Design the plate that carries the outer axle bearings on each side of a combat robot; two alike a year. It lies on a side plate 63.5 high. Datum: midway between the axles on that face, x along, y across.

- Bushes at (±92, 0): 18 body, 24 x 3 flange towards the side plate, 0.5 proud. Load 500 N each.
- M5 threads in the side plate: (±31.75, ±23), (±95.25, ±23).
- 4 mm dowels, 8 deep: (-80, -22.5), (80, 22.5).
- A chain shoe at x = 31.75 is set from outside. Its 9 x 12 tongue must slide from y = -10 to 2 without turning. Its back, 24 long, reaches from 8 below the tongue's centre to 6.1 above, and lies 2.5 beyond the datum face.

Wheels of 49 radius turn round the axles, 13.4 out from the datum face. Their hubs sweep a radius of 25, 11.8 out from it. Opponents strike the outside.

Being outermost, the plate must take knocks as well as 500 N at a bearing, so I choose 9.5 mm polycarbonate, routed. A press seat 18 mm across and about 6.5 long then sees 4.3 MPa. The plate leaves 3.9 mm to the wheels and 2.3 mm to their hubs.

The gap at the hubs decides the screws: they pass over the four near the axles, and an M5 button head is 2.75 mm high. The four near the axles have button heads in counterbores 3.5 mm deep, with 6 mm of plastic under them. The four near the middle lie beyond the wheels' radius and can have plain holes for cap heads.

The shoe's slot is 9.2 x 24 mm: 0.2 of play across, so the tongue can't turn, and 12 of travel. Round it a recess 28 x 26.3 mm and 2.5 deep takes the shoe's back over that whole travel.

Dowel holes stop 1.5 mm short of the outside, which shuts the dowels in.

CAD program (CadQuery, mm):

```python
"""Outer plate. Its face z = MEDIUM lies against the side plate."""

import cadquery as cq

MEDIUM = 9.5
CLEAR = {3: 3.4, 4: 4.5, 5: 5.5}
BUTTON_BORE = {3: 6.5, 4: 8.5, 5: 10.5}  # heads sit on flat seats: a cone would craze the polycarbonate
LEAD_IN = 0.5
LINK_H = 6
WHEELBASE = 184
AXLE_X = WHEELBASE / 2
SIDE_H = 63.5
OUTER_L, OUTER_TAPER, OUTER_END_H = 241, 20, 38
OUTER_SEAT = 6
OUTER_SCREW_PITCH, OUTER_SCREW_Z = 63.5, 23
OUTER_CAP_SCREWS = [(i * OUTER_SCREW_PITCH / 2, j * OUTER_SCREW_Z) for i in (-1, 1) for j in (-1, 1)]
OUTER_SUNK_SCREWS = [(3 * x, z) for x, z in OUTER_CAP_SCREWS]  # sunk to clear the wheels' hubs
DOWELS = [(i * 80, -i * 22.5) for i in (-1, 1)]
DOWEL_D = 4
DOWEL_IN_OUTER = 8
DOWEL_PLAY = 0.02
BUSH_D = 18
FLANGE_T = 3
BUSH_SEAT_D, FLANGE_SEAT_D, FLANGE_PROUD = BUSH_D - 0.04, 24.5, 0.5
PUCK_SUNK, PUCK_RECESS_W = 2.5, 28  # the back of the chain shoe (the puck) lies in a recess of this plate, so that the clip of the chain's joining link passes it
PUCK_X = OUTER_SCREW_PITCH / 2
LIP_T = 5
FIN_T = 2.5
FIN_PLAY = 0.6
PUCK_TOP, PUCK_BOTTOM = LINK_H / 2 + LIP_T, -LINK_H / 2 - FIN_PLAY - FIN_T
PUCK_TONGUE = (9, 12)
PUCK_TONGUE_R = 3
PUCK_PLAY = 0.2
PUCK_SLOT_AT, PUCK_TRAVEL = 4, 12  # takes up 2.4 of chain. A stall pushes the shoe with 90 N (260 at the slot's end); its screw holds 400


def bush_seats(plate, face):
    """Press seats for both flanged bushes of a plate. The sunk flanges face the sprockets, so that no bush can work out."""
    axles = [(-AXLE_X, 0), (AXLE_X, 0)]
    sunk = FLANGE_T - FLANGE_PROUD
    return (
        plate.copyWorkplane(cq.Workplane("XY", origin=(0, 0, face)))
        .pushPoints(axles)
        .hole(FLANGE_SEAT_D, sunk)
        .copyWorkplane(cq.Workplane("XY", origin=(0, 0, face - sunk)))
        .pushPoints(axles)
        .cskHole(BUSH_SEAT_D, BUSH_SEAT_D + 2 * LEAD_IN, 90)
    )


def puck_slot():
    return (
        cq.Sketch()
        .rect(PUCK_TONGUE[0] + PUCK_PLAY, PUCK_TONGUE[1] + PUCK_TRAVEL)
        .vertices()
        .fillet(PUCK_TONGUE_R)
    )


def puck_recess():
    return (
        cq.Sketch()
        .rect(PUCK_RECESS_W, PUCK_TOP - PUCK_BOTTOM + PUCK_TRAVEL + PUCK_PLAY)
        .vertices()
        .fillet(PUCK_TONGUE_R)
    )


plate = (
    cq.Workplane("XY")
    .polyline([
        (OUTER_L / 2, -OUTER_END_H / 2),
        (OUTER_L / 2, OUTER_END_H / 2),
        (OUTER_L / 2 - OUTER_TAPER, SIDE_H / 2),
        (-OUTER_L / 2 + OUTER_TAPER, SIDE_H / 2),
        (-OUTER_L / 2, OUTER_END_H / 2),
        (-OUTER_L / 2, -OUTER_END_H / 2),
        (-OUTER_L / 2 + OUTER_TAPER, -SIDE_H / 2),
        (OUTER_L / 2 - OUTER_TAPER, -SIDE_H / 2),
    ])
    .close()
    .extrude(MEDIUM)
    .faces(">Z")
    .workplane(origin=(PUCK_X, -PUCK_SLOT_AT, 0))
    .placeSketch(puck_slot())
    .cutThruAll()
    .faces(">Z")
    .workplane(origin=(PUCK_X, -PUCK_SLOT_AT - (PUCK_TOP + PUCK_BOTTOM) / 2, 0))
    .placeSketch(puck_recess())
    .cutBlind(-PUCK_SUNK)
)
plate = bush_seats(plate, MEDIUM)
plate = (
    plate.faces(">Z")
    .workplane(origin=(0, 0, 0))
    .pushPoints([(x, -y) for x, y in DOWELS])
    .hole(DOWEL_D + DOWEL_PLAY, DOWEL_IN_OUTER)
    .faces(">Z")
    .workplane(origin=(0, 0, 0))
    .pushPoints(OUTER_CAP_SCREWS)
    .hole(CLEAR[5])
    .faces("<Z")
    .workplane(origin=(0, 0, 0))
    .pushPoints(OUTER_SUNK_SCREWS)
    .cboreHole(CLEAR[5], BUTTON_BORE[5], MEDIUM - OUTER_SEAT)
)

result = plate
```
